Lower half of a robot vacuum's removable dust bin, which also houses the fan. Origin: the body's centre on the floor; x sideways, y to the rear, z up.

- Bay: floor at z 13.2, where the sides are at x ±124.5 and the front wall at y 35.4; all three lean outward by 0.6° toward the top. The front wall has a 110 mm wide dirt outlet from z 22 up. A 4 mm foam ring round it is to be squeezed to 2.5 mm.
- At the rear it completes the body: radius 175 at z 40, curving in below on a 50 mm arc.
- A cover closes it at z 40, with thread-forming 2.9 mm screws at (±114, 50) and (±90, 112).
- Inlet flap: a 2.4 mm pivot at y 42, z 40, ends at x ±60.5.
- Filter: 120 wide, y 85.9 to 94.9, with 3 mm foam on its rear face.
- Fan: seats for thread-forming 2.2 mm screws at z 38: (-30, 151), (-24.5, 107.5), (43.3, 134). Its outlet, x 10 to 38 and z 30 to 40, ends at y 161 and must blow out behind.

Dust 0.15 kg; knocks when emptied. 50,000 a year.

People knock this bin against a dustbin, so it is tough PC-ABS with 2.5 mm walls, injection moulded. It is 248 mm wide, 137 mm long and 26.8 mm high to its rim, with about 0.8 mm of play at each side of the bay.

Every opening runs up to the rim, so the mould needs no side cores: the inlet, the flap's half-round seats and six exhaust slots, which the cover closes. The slots total 6 × 3 × 17 = 306 mm², a little more than the fan outlet's 28 × 10 = 280 mm², so they don't throttle it. Ribs join that outlet to the slots.

A cross wall at y 97 parts dust from fan. It squeezes the filter's 3 mm foam to 2.1 mm, and guides at both sides hold the filter there. A window in the wall passes the clean air.

A tongue on the rim, 1.1 mm thick and 1.2 mm high, laps into the cover against leaks. Bosses rise from the floor for the cover's and the fan's screws.

CAD program (build123d, mm):

```python
"""Bin tub."""

import functools
import math
from build123d import *

BODY_R = 175
SEAM = 40  # the widest line, where the shells meet
FLOOR = 10  # underside of the chassis
WALL = 3.2
THIN = 2
DECK = FLOOR + WALL  # upper face of the chassis floor
RIM = SEAM - 0.2  # upper edge of the chassis
DRAFT = 0.6
BELLY_R, BELLY_Z = 50, 42  # arc of the lower side: radius, height of its centre
BIN_W = 124
BIG = (6, 2.4, 3.2)
SMALL = (4.8, 1.8, 2.5)


def both(*spots):
    """Each spot on the left and on the right."""
    return [(side * x, y) for side in (1, -1) for x, y in spots]


OUTLET_W, SILL = 55, 22
BIN_Y = 37.6
BIN_Z = DECK + 0.05
BIN_WALL = 2.5
PARTITION_Y = 97
BIN_SCREWS = both((114, 50), (90, 112))
FILTER_W, FILTER_T, FILTER_Y = 60, 9, PARTITION_Y - 2.1
FLAP_Y = BIN_Y + BIN_WALL + 1.9
FAN_Y = 134
FAN_Z = (28.4, SEAM)
NOZZLE, NOZZLE_END = (10, 38), 161
FAN_LUGS = [(-30, 17), (-24.5, -26.5), (43.3, 0)]
VENT_X, VENT_Z = [NOZZLE[0] + 2.25 + 4.7 * k for k in range(6)], 23


def rect(x0, x1, y0, y1, r=0):
    with BuildSketch() as s:
        with Locations(((x0 + x1) / 2, (y0 + y1) / 2)):
            RectangleRounded(abs(x1 - x0), abs(y1 - y0), r) if r else Rectangle(abs(x1 - x0), abs(y1 - y0))
    return s.sketch


def disc(d, at=(0, 0)):
    with BuildSketch() as s:
        with Locations(at):
            Circle(d / 2)
    return s.sketch


def outline(*points):
    with BuildSketch() as s:
        with BuildLine():
            Polyline(*points, close=True)
        make_face()
    return s.sketch


def each(sketch, places):
    """Copies of a sketch at spots or locations."""
    return [sketch.moved(p if isinstance(p, Location) else Location(p)) for p in places]


def faces_of(sketches):
    return [f for s in (sketches if isinstance(sketches, list) else [sketches]) for f in s.faces()]


def drafted(sketches, z0, z1, draft=DRAFT):
    """Sketches drawn from z0 to z1; they narrow toward z1, or widen with a negative draft."""
    solids, way = [], math.copysign(1, z1 - z0)
    for face in faces_of(sketches):
        solid = Solid.extrude(face.moved(Location((0, 0, z0))), (0, 0, z1 - z0))
        if draft:
            sides = [f for f in solid.faces() if abs(f.normal_at().Z) < 0.5]
            solid = solid.draft(sides, Plane((0, 0, z0), z_dir=(0, 0, way)), draft)
        solids.append(solid)
    return solids


def across(sketches, x0, x1):
    """Sketches in (y, z), drawn along x."""
    return [Solid.extrude(Plane.YZ.offset(x0) * f, (x1 - x0, 0, 0)) for f in faces_of(sketches)]


def turned(sketch):
    """A section in (r, z), revolved about z; its seam lies at the rear."""
    return Solid.revolve(Plane.YZ * sketch.face(), 360, Axis.Z)


def rods(spots, d, z0, z1, draft=DRAFT):
    return drafted(each(disc(d), spots), z0, z1, draft)


def pad(sketches, z0, z1, draft=DRAFT):
    add(drafted(sketches, z0, z1, draft))


def pocket(sketches, z0, z1, draft=DRAFT):
    add(drafted(sketches, z0, z1, draft), mode=Mode.SUBTRACT)


def bosses(*sets):
    """Screw bosses, cored from their top, with a lead-in. Each set: spots, screw, root, top, depth of the hole."""
    add([boss for spots, screw, root, top, _ in sets for boss in rods(spots, screw[0], top, root, -DRAFT)])
    pilot = lambda r, depth: turned(outline((0, 0), (r + 0.3, 0), (r, -0.45), (r - depth * math.tan(math.radians(DRAFT)), -depth), (0, -depth)))
    add([Pos(x, y, top) * pilot(screw[1] / 2, depth) for spots, screw, _, top, depth in sets for x, y in spots], mode=Mode.SUBTRACT)


def belly_r(z, under=0):
    return BODY_R - BELLY_R + math.sqrt((BELLY_R - under) ** 2 - (z - BELLY_Z) ** 2)


@functools.cache
def lower_skin(under=0, low=FLOOR, high=RIM):
    """The body below the seam, between two heights."""
    with BuildSketch() as section:
        with BuildLine():
            ThreePointArc(*[(belly_r(z, under), z) for z in (low, 25, high)])
            Polyline((belly_r(high, under), high), (0, high), (0, low), (belly_r(low, under), low))
        make_face()
    return turned(section.sketch)


BIN_FLOOR = BIN_Z + BIN_WALL
FAN_SCREWS = [(x, FAN_Y + y) for x, y in FAN_LUGS]
FLAP_RIBS = [rect(side * (OUTLET_W + 2.6), side * (OUTLET_W + 4.2), BIN_Y + 1, FLAP_Y + 3) for side in (1, -1)]


def bin_plan(inset=0):
    return rect(-BIN_W + inset, BIN_W - inset, BIN_Y + inset, 200, 4 - inset)


def inlet_notch():
    return drafted(rect(-OUTLET_W, OUTLET_W, BIN_Y - 3, BIN_Y + BIN_WALL + 1), SILL + 1, SEAM + 2, -DRAFT)


def vents():
    return drafted([rect(x - 1.5, x + 1.5, NOZZLE_END + 2.5, 180) for x in VENT_X], VENT_Z, SEAM + 2, -DRAFT)


def flap_seats():
    return across(disc(2.8, (FLAP_Y, SEAM)), -OUTLET_W - 5, OUTLET_W + 5)


def tub_shape(inset=0):
    high = SEAM + bool(inset)
    return lower_skin(inset, BIN_Z + inset, high) & drafted(bin_plan(inset), high, FLOOR)[0]


def rim_band(outer, inner):
    """A band round the bin's seam, between two depths in its wall."""
    outside, inside = (bin_plan(inset).face() & disc(2 * (BODY_R - inset)).face() for inset in (outer, inner))
    return outside.cut(inside)


def filter_guides(play):
    """They hold the filter against its seal."""
    face = FILTER_Y - FILTER_T - play
    return [outline(*[(side * (FILTER_W + x), y) for x, y in ((-3, face), (0.5, face), (0.5, PARTITION_Y + 1), (1.8, PARTITION_Y + 1), (1.8, face - 1.3), (-3, face - 1.3))]) for side in (1, -1)]


root = BIN_FLOOR - 0.5
with BuildPart() as tub:
    add(tub_shape())
    add(tub_shape(BIN_WALL), mode=Mode.SUBTRACT)
    ribs = [rect(-BIN_W, BIN_W, PARTITION_Y, PARTITION_Y + 1.6), *FLAP_RIBS, *filter_guides(0.35)]
    inside = drafted(ribs, SEAM, root, -DRAFT)
    inside += drafted([rect(x, x + way * 1.4, NOZZLE_END + 0.2, 180) for x, way in zip(NOZZLE, (-1, 1))], FAN_Z[1], root, -DRAFT)  # exhaust duct
    inside += drafted(rect(NOZZLE[0] - 1, NOZZLE[1] + 1, NOZZLE_END + 0.15, NOZZLE_END + 1.6), FAN_Z[0] + 1.6, root, -DRAFT)
    add([s for rib in inside for s in (rib & tub_shape(1)).solids()])
    pocket(rect(-OUTLET_W, OUTLET_W, PARTITION_Y - 1, PARTITION_Y + 3), BIN_FLOOR + 3, SEAM + 1, -DRAFT)
    pad(rim_band(1.3, BIN_WALL - 0.1), SEAM, SEAM + 1.2, 0)  # the tongue that laps into the cover
    add(inlet_notch() + vents() + flap_seats(), mode=Mode.SUBTRACT)
    bosses((BIN_SCREWS, BIG, root, SEAM, 25))
    bosses((FAN_SCREWS, SMALL, root, FAN_Z[1] - THIN, 19))

result = tub.part
```
